This is the body of a hand-operated countertop vegetable slicer, washed daily; 3,000 are needed a year. From the middle of its underside (X across, Y rearward, Z up) it holds two upright guide rods, 11.53 mm at the foot, at X ±70, with 4 mm rubber stop rings around them whose tops are at Z 49; two stacked blade cartridges, 212 long (225 over their screw heads at X ±48), 140 wide and 30 high together, resting at Z 7 and bearing at Y ±54 to ±84, on 8 mm pins at (62, 71) and (−62, −71); four legs against its sides at X ±81.5, with M8 screws at Y ±119, Z 13; and two links, 17.8 apart, on an 8 mm pin at Y 154, Z 28. A cut presses the cartridges down with 900 N while the links pull up with 780 N, leaning 32° forward, and food 102 mm across must fall through the middle.

Everything the brief lists meets in one ring, so I cast it in one piece: A356 from a gravity die, with 1.5° of draft and the holes drilled in a jig. The cartridges rest on a 7 mm ledge around a 104 x 108 opening. Taking the narrower end of the ledge as a beam 67 wide across 150 mm, 450 N gives 450 x 150/8 / (67 x 7²/6) = 15 MPa, so the metal can stay as cast.

The rods need a long grip, so their bosses run the full 45 mm height, reamed to 11.5 for a 0.03 press fit. A 3 mm cross hole lets each rod be pinned. Bosses 10 mm deep under the ledge give the locating pins 17 mm of hold.

Side walls are 5 mm and end walls 11 mm, as the rear one carries the links' lug. The corners are solid only to 22 mm, around the leg screws. The lug is 18 wide at its base and drafts to about 16.5 at the pin, inside the links' gap.

The model, in CadQuery:

```python
"""Frame."""

from math import cos, radians, sin, tan
import cadquery as cq

DRAFT = 1.5  # all castings
SLOPE = tan(radians(DRAFT))
EDGE_R = 1.5
FRAME_Z, FRAME_H = 168, 45
FRAME_X, FRAME_FRONT, FRAME_REAR, FRAME_R = 81.5, -146, 132, 5
SIDE_WALL, END_WALL, POCKET_R = 5, 11, 22
LEDGE_T = 7
CHUTE_W, CHUTE_L = 104, 108
ROD_BOSS_X, ROD_BOSS_L = 61, 38
SCREW_BOSS_X, SCREW_BOSS_W, SCREW_BOSS_H = 55, 20, 22
LUG_W, LUG_END = 18, 166  # the links pivot on this lug
LEG_Y, LEG_SCREW_Z, LEG_SCREW_D = 119, 13, 8
LEG_TAP_DRILL, LEG_TAP_DEPTH, LEG_DRILL_DEPTH = 6.8, 17, 21  # ISO M8 thread
DOWEL_X = 62
DOWEL_Y = 71
DOWEL_SEAT, DOWEL_BOSS_D, DOWEL_BOSS_H = 7.98, 20, 10  # each is pressed flush into a boss under the ledge
ROD_X = 70
ROD_SEAT = 11.5
ROD_PIN_Z = 20
ROD_PIN_D = 3
BUMPER_CORD = 4
BOSS_DOWN = 14
CARRIAGE_Z = FRAME_Z + FRAME_H + BUMPER_CORD + BOSS_DOWN
FORK_PIN_Z = 33
LEVER_DOWN = 60
TAIL = (112, 9)
LINK_L = 200
LINK_LEAN = 32
CLEVIS_HOLE = 8.1


def turned(y, z, angle):
    """The vector (0, y, z) turned about X."""
    a = radians(angle)
    return cq.Vector(0, y * cos(a) - z * sin(a), y * sin(a) + z * cos(a))


FORK_PIN = cq.Vector(0, 0, CARRIAGE_Z + FORK_PIN_Z)
TAIL_PIN = FORK_PIN + turned(*TAIL, LEVER_DOWN)
LINK_PIN = TAIL_PIN - turned(0, LINK_L, LINK_LEAN)
SIDES = (-1, 1)


def outline(corners):
    """A closed outline through corners (u, v, radius)."""
    sketch = cq.Sketch().polygon([c[:2] for c in corners + corners[:1]])
    for u, v, r in corners:
        sketch = sketch.reset().vertices(cq.selectors.NearestToPointSelector((u, v, 0))).fillet(r)
    return sketch.reset()


def mirrored(corners):
    return [(-u, *rest) for u, *rest in reversed(corners)]


def drafted(sketch, height, edge=0, angle=DRAFT):
    """A cast block: the sketch drawn up or down from the parting at z = 0, with draft, and with its far edges rounded."""
    block = cq.Workplane("XY").placeSketch(sketch).extrude(height, taper=angle)
    if edge:
        block = block.faces(">Z" if height > 0 else "<Z").edges().fillet(edge)
    return block


def cross_hole(y, z, d):
    """A hole along X."""
    return cq.Workplane("YZ").center(y, z).circle(d / 2).extrude(100, both=True)


def wall_x(z):
    """The frame's drafted side at a height above its underside."""
    return FRAME_X - z * SLOPE


def frame_casting():
    x, front, rear = wall_x(FRAME_H) - SIDE_WALL, FRAME_FRONT + END_WALL, FRAME_REAR - END_WALL
    boss, step = ROD_BOSS_L / 2, LEG_Y - SCREW_BOSS_W / 2
    rod_boss = [(x, -boss, 5), (ROD_BOSS_X, -boss, 6), (ROD_BOSS_X, boss, 6), (x, boss, 5)]
    well = [(SCREW_BOSS_X, front, 5), (SCREW_BOSS_X, -step, 6), (x, -step, 5), *rod_boss, (x, step, 5), (SCREW_BOSS_X, step, 6), (SCREW_BOSS_X, rear, 5)]
    outside = [(FRAME_X, FRAME_FRONT, FRAME_R), (FRAME_X, FRAME_REAR, FRAME_R), (LUG_W / 2, FRAME_REAR, 1), (LUG_W / 2, LUG_END, 4)]

    frame = drafted(outline(outside + mirrored(outside)), FRAME_H, EDGE_R)

    # dowel bosses, blended into the underside
    dowel_boss = drafted(cq.Sketch().circle(DOWEL_BOSS_D / 2), -DOWEL_BOSS_H, EDGE_R)
    for s in SIDES:
        frame = frame.union(dowel_boss.translate((s * DOWEL_X, s * DOWEL_Y, 0)))
    frame = (
        frame.edges("%CIRCLE")
        .filter(lambda e: abs(e.Center().z) < 1e-3 and abs(e.radius() - DOWEL_BOSS_D / 2) < 1e-3)
        .fillet(EDGE_R)
    )

    # well, end pockets over the screw bosses, and chute
    frame = frame.cut(drafted(outline(well + mirrored(well)), LEDGE_T - FRAME_H, 2).translate((0, 0, FRAME_H)))
    for y, end in ((front, "<Y"), (rear, ">Y")):
        pocket = cq.Sketch().rect(2 * x, abs(y) / 2).vertices(end).fillet(POCKET_R).reset()
        frame = frame.cut(drafted(pocket, SCREW_BOSS_H - FRAME_H, 2).translate((0, 0.75 * y, FRAME_H)))
    chute = cq.Sketch().rect(CHUTE_W, CHUTE_L).vertices().fillet(5).reset()
    return frame.cut(drafted(chute, LEDGE_T, angle=-DRAFT))


face = wall_x(LEG_SCREW_Z)
frame = frame_casting()
for x, y, d in ((ROD_X, 0, ROD_SEAT), (DOWEL_X, DOWEL_Y, DOWEL_SEAT)):
    holes = (
        cq.Workplane("XY", origin=(0, 0, -FRAME_H))
        .pushPoints([(x, y), (-x, -y)])
        .circle(d / 2)
        .extrude(3 * FRAME_H)
    )
    frame = frame.cut(holes)
frame = frame.cut(cross_hole(0, ROD_PIN_Z, ROD_PIN_D))
frame = frame.cut(cross_hole(LINK_PIN.y, LINK_PIN.z - FRAME_Z, CLEVIS_HOLE))
for d, depth in ((LEG_SCREW_D, LEG_TAP_DEPTH), (LEG_TAP_DRILL, LEG_DRILL_DEPTH)):
    for s in SIDES:
        holes = (
            cq.Workplane("YZ", origin=(s * (face - depth), 0, 0))
            .pushPoints([(t * LEG_Y, LEG_SCREW_Z) for t in SIDES])
            .circle(d / 2)
            .extrude(s * (FRAME_X - face + depth))
        )
        frame = frame.cut(holes)

result = frame
```
